- Holds a robotic mower's lithium-ion cells and its charging contacts; taken out downward for service.
- Datum: the ground under the middle of the rear axle; x across, y rearward, z up.
- Bay: x ±119, y 52 to 145, roof at z 183, with ribs 1.45 mm proud of its walls near the roof. A channel, x ±55, runs on rearward and is open behind. Keep above z 65.
- A 2.5 mm lid lies between case and roof.
- Roof threads: M5 at x ±80, y 63 and 134, reached from below.
- Cells: 129 × 55.4 × 77 mm high, 1.1 kg, centred at y 94.
- Rear contacts: two plates, 94 × 22, at z 120 and 162, backs at y 205.3, each with two M3 studs 60 apart.
- Workshop socket: 12 mm shank at x 0, z 97, facing rearward; nut 14 across flats.
- Shock 16 N; hose water; 2,000 a year.

Cells call for a flame-retardant plastic that also takes knocks and welds to a lid: PC-ABS V0, moulded with 2.5 mm walls. The main box goes down to z 72, and a shallower tail carries the contacts rearward.

The fixings fall inside the box's outline, so four notches, 16 mm wide and 17 deep, let a driver up to them. A 3 mm flange closes each notch at the top and takes the screw head. The flange stands 0.3 mm proud of the walls and clears the bay's ribs by about 0.25 mm, so it centres the case.

A fence 14 mm high holds the foot of the cells. The walls are drafted, but the contacts need an upright seat, so a flat pad stands on the tail's rear face and a slide forms it. Below the contacts the tail deepens into a trench for the workshop socket, where two cheeks hold the nut by its flats. Four ribs brace the tail from underneath.

With the lid welded and every other opening sealed against the hose, gas from a failing cell would have no way out and could burst the case. So the floor has a 12.2 mm hole beside the cells, at x 90, y 98, for an M12 relief vent with a panel seal. The vent must open wide enough for one cell's gas, not be a mere breather, and stand at most 6 mm below the floor, which is z 66. Its nut goes on inside before the lid is welded.

The workshop socket's hole is 12.2 mm, as 12.0 mm would leave its 12 mm shank no play. The cheeks of the socket's nut start at z 89.5, within the trench's rounded floor; from z 90.5 each would overhang it by about 0.5 mm and catch the mould's core.

CAD program (build123d, mm):

```python
"""Battery case."""

import math
from build123d import *

WALL, DRAFT, PIN_DRAFT = 3, 0.75, 0.55
RIM = 186
ROOF = RIM - WALL
BATTERY_SCREWS = [(x, y) for x in (-80, 80) for y in (63, 134)]
CASE_X, CASE_FRONT, CASE_BACK, CASE_Z, BLOCK_X, BLOCK_Y, BLOCK_Z, CASE_WALL = 117, 54, 143, 72, 53, 205, 104, 2.5
CASE_RIM = ROOF - CASE_WALL
CELL_D = 18.6
CELL_PITCH = 18.4
PACK_Y = 94
PLATE_Z = (162, 120)
PLATE_STUDS = 60
BLOCK_FINS, SOCKET_Z, SOCKET_D, SOCKET_NUT = (-47, -24, 24, 47), 97, 12, 14
VENT_AT, VENT_HOLE = (90, 98), 12.2  # an M12 relief vent in the floor, beside the cells


def both(side):
    """A plan that is the same left and right, from its +x side."""
    return [*side, *((-x, y, r) for x, y, r in side[::-1])]


def oblong(x0, x1, y0, y1, r=0):
    return [(x0, y0, r), (x1, y0, r), (x1, y1, r), (x0, y1, r)]


def centred(size, r=0, x=0, y=0):
    return oblong(x - size[0] / 2, x + size[0] / 2, y - size[1] / 2, y + size[1] / 2, r)


def bends_of(plan, inset=0.0):
    """Each corner (x, y, radius) of a plan that is drawn in by inset: its place, its radius, the ways in and out, and the angle between them."""
    points = [Vector(*corner[:2]) for corner in plan]
    way = math.copysign(1, sum(a.cross(b).Z for a, b in zip(points, points[1:] + points[:1])))
    for before, here, after, corner in zip(points[-1:] + points, points, points[1:] + points[:1], plan):
        u, v = (here - before).normalized(), (after - here).normalized()
        angle = math.atan2(u.cross(v).Z, u.dot(v))
        r = max(corner[2] - math.copysign(1, angle) * way * inset, 0.4) if corner[2:] and corner[2] else 0
        yield here + Vector(-u.Y - v.Y, u.X + v.X) * (way * inset / (1 + u.dot(v))), r, u, v, angle


def outline(plan, inset=0.0):
    """The face inside a plan."""
    turns = []
    for here, r, u, v, angle in bends_of(plan, inset):
        reach = r * math.tan(abs(angle) / 2)
        turns.append((here - u * reach, here + (v - u).normalized() * (r / math.cos(angle / 2) - r) if r else None, here + v * reach))
    edges = []
    for (start, middle, end), following in zip(turns, turns[1:] + turns[:1]):
        edges += [Edge.make_three_point_arc(start, middle, end)] if middle is not None else []
        edges.append(Edge.make_line(end, following[0]))
    return Face(Wire(edges))


def block(plan, z0, z1, inset=0.0, draft=DRAFT, on=Plane.XY):
    """A prism on a plan that narrows by its draft from z0 to z1; a negative draft widens it."""
    if not draft:
        return Solid.extrude(on.offset(z0) * outline(plan, inset), on.z_dir * (z1 - z0))
    drawn_in = inset + abs(z1 - z0) * math.tan(math.radians(draft))
    return Solid.make_loft([(on.offset(z) * outline(plan, i)).outer_wire() for z, i in ((z0, inset), (z1, drawn_in))], ruled=True)


def peg(d, z0, z1, draft=0.0, on=Plane.XY):
    """A round of diameter d at z0 that narrows by its draft toward z1."""
    base, length = Plane(on.offset(z0).origin, on.x_dir, on.z_dir * (z1 - z0)), abs(z1 - z0)
    return Solid.make_cone(d / 2, d / 2 - length * math.tan(math.radians(draft)), length, base) if draft else Solid.make_cylinder(d / 2, length, base)


def rib(profile, thick, root, tip, x=0):
    """A rib across x with a (y, z) profile, thick at the height of its root and drafted toward its tip."""
    reach = [corner[0] for corner in profile]
    return (block(profile, x - thick, x + thick, draft=0, on=Plane.YZ) & block(oblong(x - thick / 2, x + thick / 2, min(reach) - 9, max(reach) + 9), root, tip, draft=PIN_DRAFT)).solid()


def pad(*sizes, **more):
    add(block(*sizes, **more))


def bore(d, floor, mouth, draft=0.0, on=Plane.XY):
    add(peg(d, floor, mouth, -draft, on), mode=Mode.SUBTRACT)


def rounded_foot(solid, r):
    return solid.fillet(r, solid.faces().sort_by(Axis.Z)[0].edges())


def rounded_keel(solid, r):
    return solid.fillet(r, solid.faces().sort_by(Axis.Z)[0].edges().sort_by(SortBy.LENGTH)[2:])


FORWARD = Plane.XZ  # sketches in (x, z), lengths toward the nose


def case_plan(notches):
    front, back = ([(72, y, 2), (72, y + way * 17, 6), (88, y + way * 17, 6), (88, y, 2)] if notches else [] for y, way in ((CASE_FRONT, 1), (CASE_BACK, -1)))
    return [*front, (CASE_X, CASE_FRONT, 4), (CASE_X, CASE_BACK, 4), *back[::-1]]


CASE_TAIL = [(BLOCK_X, CASE_BACK, 2), (BLOCK_X, BLOCK_Y, 4)]
CASE_LEVELS = [(both(case_plan(True)), CASE_Z), (oblong(-BLOCK_X, BLOCK_X, 130, BLOCK_Y, 4), BLOCK_Z), (oblong(-12, 12, 130, BLOCK_Y), SOCKET_Z - 11)]
CASE_FACE = both([(48, CASE_RIM - 3, 0), (48, BLOCK_Z + 4, 0), (10, BLOCK_Z + 4, 0), (10, SOCKET_Z - 10, 7)])
STUD_SPOTS = [(way * PLATE_STUDS / 2, z) for z in PLATE_Z for way in (1, -1)]
PACK_SIZE = (6 * CELL_PITCH + CELL_D, 2 * CELL_PITCH + CELL_D)


def case_holes():
    return [Pos(x, 0, z) * peg(d, -BLOCK_Y - 2, -BLOCK_Y + 6, on=FORWARD) for d, x, z in [(SOCKET_D + 0.2, 0, SOCKET_Z), *((4.8, x, z) for x, z in STUD_SPOTS)]]


floor = CASE_Z + CASE_WALL
with BuildPart() as case:
    body, tail, trench = (block(plan, CASE_RIM, z) for plan, z in CASE_LEVELS)
    add([body, rounded_foot(tail, 2.8), rounded_keel(trench, 7)])
    pad(both(case_plan(False) + CASE_TAIL), CASE_RIM - WALL, CASE_RIM, -0.3, 0)
    pad(CASE_FACE, -BLOCK_Y - 0.3, -BLOCK_Y + 2, draft=0, on=FORWARD)
    add([rib([(CASE_BACK - 3, BLOCK_Z + 1, 0), (BLOCK_Y - 6, BLOCK_Z + 1, 0), (BLOCK_Y - 22, CASE_Z + 1, 4), (CASE_BACK - 3, CASE_Z + 1, 0)], 2.2, BLOCK_Z + 1, CASE_Z, x) for x in BLOCK_FINS])
    body, tail, trench = (block(plan, CASE_RIM, z + CASE_WALL, CASE_WALL) for plan, z in CASE_LEVELS)
    add([body, tail, rounded_keel(trench, 7 - CASE_WALL)], mode=Mode.SUBTRACT)
    # Two cheeks hold the service socket's nut by its flats; they start within the trench's rounded floor, so that they don't trap the core
    add([block(oblong(way * (SOCKET_NUT / 2 + 0.05), way * 9.6, BLOCK_Y - 10, BLOCK_Y - 2), SOCKET_Z - 7.5, BLOCK_Z + CASE_WALL, draft=PIN_DRAFT) for way in (1, -1)])
    # A fence round the cells
    fence = centred(PACK_SIZE, CELL_D / 2, 0, PACK_Y)
    add(block(fence, floor - 0.5, floor + 14, -2) - block(fence, floor - 0.5, floor + 14, -0.1, -DRAFT))
    with Locations(*BATTERY_SCREWS):
        bore(5.5, CASE_RIM - WALL, CASE_RIM)
    with Locations(VENT_AT):
        bore(VENT_HOLE, CASE_Z, floor)  # lets out the gas of a failing cell
    add(case_holes(), mode=Mode.SUBTRACT)

result = case.part
```
